We are building a three-step stair on castors that gives patients access to a treadmill. This note covers its middle step only.

The step spans two upright side plates, 3 mm thick, whose inner faces are 1,034 mm apart. The next step up starts 179 mm further on and 140 mm higher; the next one down lies the same distance the other way. No posts or rails pass through this step.

A person of 150 kg may stand on it anywhere, so take 1,500 N. It should feel firm: no more than 3 mm of sag at mid-span. Front edges must be smooth to a shin or a hand. One stair goes with every machine, 25 a year, and people push it about, so weight counts.

A flat sheet over 1,034 mm would sag far too much, so the step is a shallow channel: 3 mm S355 with a 50 mm lip folded down along the front and the back. The folds also round the upper edges. The lips' lower edges come square and sharp from the laser, so they are rounded to 1 mm before the blank is folded.

It is 183 mm deep, 4 mm more than the 179 mm going, so neighbouring steps overlap slightly and leave no gap in plan.

With 1,500 N at mid-span and the ends taken as free to turn, the moment is 1,500 x 1,034/4 = 388 N m. The lips' lower edges then see about 93 MPa, and the step sags 1.0 mm. The welds to the side plates will reduce both.

That is with the weight midway between the lips. Right on the front lip, as when someone steps down, it also twists the step: that edge sags another 1.2 mm, 2.2 mm in all, which is within the limit. The lip then sees about 190 MPa, well below the 355 MPa yield. This load sets the depth of the lips. With 40 mm lips the front edge would sag 4.0 mm, 1 mm over the limit, and welds to plates only 3 mm thick can't be relied on to win back the 1 mm. The deeper lips cost 0.5 kg.

The blank is laser-cut, rounded along its two long edges, folded twice on the press brake and welded between the side plates. It has no holes. It is coated with the finished stair. The plain coat gives a wet shoe too little grip, so a strip of anti-slip tape, 50 mm wide, is stuck on it along the front edge over the whole span. The tape starts just behind the fold, so that the rounded edge stays smooth to a shin, and is replaced when its grit wears off.

CAD program (CadQuery, mm):

```python
"""Middle tread, drawn upside down about its middle: the walking face lies at z = 0 and the lips point toward +z. The anti-slip tape is left off."""

import cadquery as cq

STAIR_W = 1040
STAIR_T = 3
TREAD_DEPTH = 183
TREAD_LIP = 50  # keeps the front edge within 3 mm of sag when someone stands on it
LIP_EDGE_R = 1
STAIR_IN = STAIR_W / 2 - STAIR_T


def channel(length, width, height, t, r=None):
    """A folded U along x, open toward +z; inside radius r (t, if not given)."""
    r = r or t
    inside = (
        cq.Workplane("XY", origin=(0, 0, t))
        .box(length, width - 2 * t, height - t, centered=(True, True, False))
        .edges("|X and <Z")
        .fillet(r)
    )
    return (
        cq.Workplane("XY")
        .box(length, width, height, centered=(True, True, False))
        .edges("|X and <Z")
        .fillet(r + t)
        .cut(inside)
    )


result = (
    channel(2 * STAIR_IN, TREAD_DEPTH, TREAD_LIP, STAIR_T)
    .edges("|X and >Z")
    .fillet(LIP_EDGE_R)  # the lips' free edges, sharp from the laser
)
```
